The power receptacle of a servo motor needs a housing on top of the motor's rear bracket. Take the seat on the bracket as height 0, with the origin under the receptacle's axis and y toward the rear.

The bracket's seat runs from y = -4 to 22.5. It has M3 threads at x = ±25, y = -0.25 and 18.75, and a window for the leads, 29 wide, from y = 3 to 16.5. In front of the seat the frame's top lies 0.3 lower. The receptacle points up; its flange is 35 square with four M3 screws 27 apart. Below the flange it is 25.4 across for 6 mm, and its solder cups reach 9.5 down. The flange may sit at most 35 high. Four leads, 2.3 across, must bend from the window to the cups. Both joints are IP67 against coolant. 20,000 a year.

The window lies behind the receptacle, so the leads need an S-shaped way. A tower 24.2 high gives them that, well under the limit. Its round bore, 30 across, opens upward. A duct 29 wide opens downward over the window and runs 13 high into the bore. Each is a straight core, so A380 can be die-cast without slides. Where the cores meet, the duct has 4° of draft to let them shut cleanly.

The tower is 36.4 wide, just more than the flange, which leaves 3.2 of wall at the sides of the bore. Its front overhangs the frame. A foot 58 wide carries the four screws at its corners, on seats 7.5 high.

Top and underside are milled for sealing. A pocket 0.8 deep in the underside squeezes a 1 mm gasket by 20%. Cores from below lighten the tower's front corners and the foot.

The part in build123d (millimetres):

```python
"""Connector box."""

import functools
import math
from build123d import *

FLANGE_L, FRAME_L, BRACKET_L = 17, 51, 26.5
BRACKET_AT = FLANGE_L + FRAME_L
CAP_AT = BRACKET_AT + BRACKET_L
STOCK = 0.5  # on machined faces of die castings
DRAFT, CORE_DRAFT, CAST_R = 1, 2, 0.6
SHUT_OFF_DRAFT = 4  # where one half of a die shuts on the other
PITCH = {2.5: 0.45, 3: 0.5, 4: 0.7, 5: 0.8}
CLEAR = {2.5: 2.9, 3: 3.4, 4: 4.5, 5: 5.5}
SKIN = 2.5  # from the top of the slots under the foot up to the level of the screw seats
BOX_AT = 72
FOOT_W, FOOT_H, FOOT_SEAT, FOOT_SEAT_R = 58, 9.5, 7.5, 4
FOOT_FRONT, FOOT_REAR = BRACKET_AT - BOX_AT, CAP_AT - BOX_AT
FOOT_SCREWS, FOOT_MID = (50, 19), (FOOT_FRONT + FOOT_REAR) / 2
TOWER_W, TOWER_H, TOWER_BULGE, TOWER_R, TOWER_EDGE_R = 36.4, 24.2, 2, 3, 1.5
TOWER_BORE, TOWER_FLOOR, TOWER_CORE_D = 30, 3.5, 6
DUCT_W, DUCT_FROM, DUCT_TO, DUCT_H, DUCT_R = 29, 2.5, 16.5, 13, 3
GASKET_GAP = 0.8
GASKET_WEB = 3.5
BOX_GASKET = (DUCT_W + 2 * GASKET_WEB, DUCT_TO - DUCT_FROM + 2 * GASKET_WEB)
GASKET_POCKET = (BOX_GASKET[0] + 1, BOX_GASKET[1] + 1)
TOWER_THREAD = 7
POWER_HOLES = 27


def pinwheel(x, y):
    return [(x, y), (-y, x), (-x, -y), (y, -x)]


def corners(wide, long, x=0, y=0):
    return [(x + i * wide / 2, y + j * long / 2) for i, j in pinwheel(1, 1)]


def lean(depth, angle=CORE_DRAFT):
    return depth * math.tan(math.radians(angle))


BOX_SCREWS = corners(*FOOT_SCREWS, y=FOOT_MID)
POWER_SCREWS = corners(POWER_HOLES, POWER_HOLES)
REAR = (0, 0, 0)


def facing(way, z, points):
    """Places on a face at z, for holes that open the given way; in this part REAR is up."""
    return [Location((x, y, z), way) for x, y in points]


def blend(before, corner, after):
    """Start, middle and end of the arc that rounds a corner (x, y, radius)."""
    at, radius = Vector(corner[:2]), corner[2]
    u, v = ((Vector(p[:2]) - at).normalized() for p in (before, after))
    half = math.radians(u.get_angle(v)) / 2
    leg = radius / math.tan(half)
    return [(p.X, p.Y) for p in (at + u * leg, at + (u + v).normalized() * (radius / math.sin(half) - radius), at + v * leg)]


def outline(points, plane=Plane.XY):
    """A closed outline; a third number rounds that corner."""
    ends = [blend(points[k - 1], p, points[(k + 1) % len(points)]) if len(p) > 2 else [p] for k, p in enumerate(points)]
    edges = [Edge.make_three_point_arc(*e) for e in ends if len(e) > 1]
    edges += [Edge.make_line(ends[k - 1][-1], e[0]) for k, e in enumerate(ends) if math.dist(ends[k - 1][-1], e[0]) > 1e-6]
    with BuildSketch() as sketch:
        make_face(edges)
    return plane * sketch.sketch


def section(*points):
    """Half a section through the z axis, from (radius, z) corners."""
    return outline(points, Plane.XZ)


def drill_depth(size, thread):
    return thread + 2 * PITCH[size]


def blind_hole(d, depth):
    with BuildPart() as hole:
        revolve(section((0, 0), (d / 2, 0), (d / 2, -depth), (0, -depth - 0.3 * d)), Axis.Z)
    return hole.part


def tapped_hole(size, thread):
    with BuildPart() as hole:
        add(blind_hole(size - PITCH[size], drill_depth(size, thread)))
        Cylinder(size / 2, thread, align=(Align.CENTER, Align.CENTER, Align.MAX))
    return hole.part


def die_core(plan, mouth, floor, taper=CORE_DRAFT, radius=CAST_R):
    """What a core leaves out: the plan at z = mouth, drafted toward its floor and rounded there."""
    way = 1 if floor > mouth else -1
    start, cores = Plane(origin=(0, 0, mouth), z_dir=(0, 0, way)), []
    for face in plan.faces():
        with BuildPart() as core:
            extrude(Pos(Z=mouth) * face, abs(floor - mouth), dir=start.z_dir)
            draft(core.faces().sort_by(Axis.Z)[1:-1], start, taper)
            if radius:
                fillet(core.faces().sort_by(Axis.Z)[::way][-1].edges(), radius)
        cores.append(core.part)
    return Compound(cores)


def tower_outline(z, grow, rear):
    half = TOWER_W / 2 + grow
    with BuildSketch() as plan:
        with BuildLine():
            Polyline((half, -half), (half, rear), (-half, rear), (-half, -half))
            ThreePointArc((-half, -half), (0, -half - TOWER_BULGE), (half, -half))
        make_face()
        fillet(plan.vertices(), TOWER_R)
    return Plane.XY.offset(z) * plan.sketch


def box_duct():
    """The passage from the bracket's window up into the tower; its core shuts on that of the tower's bore"""
    with BuildSketch() as plan:
        with Locations((0, (DUCT_FROM + DUCT_TO) / 2)):
            RectangleRounded(DUCT_W, DUCT_TO - DUCT_FROM, DUCT_R)
    return die_core(plan.sketch, -STOCK, DUCT_H, SHUT_OFF_DRAFT, radius=1)


@functools.cache
def box_casting():
    top = TOWER_H + STOCK
    with BuildPart() as casting:
        loft([tower_outline(-STOCK, lean(top, DRAFT), FOOT_REAR - 0.5), tower_outline(top, 0, TOWER_W / 2)], ruled=True)
        fillet(casting.edges().group_by(Axis.Z)[-1], TOWER_EDGE_R)
        with BuildSketch(Plane.XY.offset(-STOCK)):
            with Locations((0, FOOT_MID)):
                RectangleRounded(FOOT_W, BRACKET_L, 1)
        extrude(amount=FOOT_H + STOCK, taper=DRAFT)
        fillet(casting.edges(Select.NEW).filter_by_position(Axis.Z, FOOT_H - 0.1, FOOT_H + 0.1), CAST_R)
        with BuildSketch(mode=Mode.PRIVATE) as seats:  # screw seats at the foot's corners
            with Locations(*corners(*(n + 2 * FOOT_SEAT_R for n in FOOT_SCREWS), y=FOOT_MID)):
                RectangleRounded(4 * FOOT_SEAT_R, 4 * FOOT_SEAT_R, FOOT_SEAT_R)
        add(die_core(seats.sketch, FOOT_H, FOOT_SEAT, radius=0), mode=Mode.SUBTRACT)
        revolve(section((0, TOWER_FLOOR), (TOWER_BORE / 2 - lean(top - TOWER_FLOOR), TOWER_FLOOR, 1.5), (TOWER_BORE / 2, top), (0, top)), Axis.Z, mode=Mode.SUBTRACT)
        add(box_duct(), mode=Mode.SUBTRACT)
        with BuildSketch(mode=Mode.PRIVATE) as wells:  # cores under the tower's front corners
            with Locations(*POWER_SCREWS[2:]):
                Circle(TOWER_CORE_D / 2)
        add(die_core(wells.sketch, -STOCK, DUCT_H), mode=Mode.SUBTRACT)
        with BuildSketch(mode=Mode.PRIVATE) as slots:  # and under the foot, between its screws
            with GridLocations(FOOT_SCREWS[0] - 2, 0, 2, 1), Locations((0, FOOT_MID)):
                SlotOverall(FOOT_SCREWS[1] - 7, TOWER_CORE_D - 1, rotation=90)
        add(die_core(slots.sketch, -STOCK, FOOT_SEAT - SKIN, 2 * CORE_DRAFT), mode=Mode.SUBTRACT)
    return casting.part


with BuildPart() as box:
    add(box_casting())
    split(bisect_by=Plane.XY, keep=Keep.TOP)
    split(bisect_by=Plane.XY.offset(TOWER_H), keep=Keep.BOTTOM)
    with BuildSketch():  # gasket pocket
        with Locations((0, (DUCT_FROM + DUCT_TO) / 2)):
            RectangleRounded(*GASKET_POCKET, GASKET_WEB + 1)
    extrude(amount=GASKET_GAP, mode=Mode.SUBTRACT)
    with Locations(*BOX_SCREWS):
        Hole(CLEAR[3] / 2)
    with Locations(*facing(REAR, TOWER_H, POWER_SCREWS)):
        add(tapped_hole(3, TOWER_THREAD), mode=Mode.SUBTRACT)

result = box.part
```
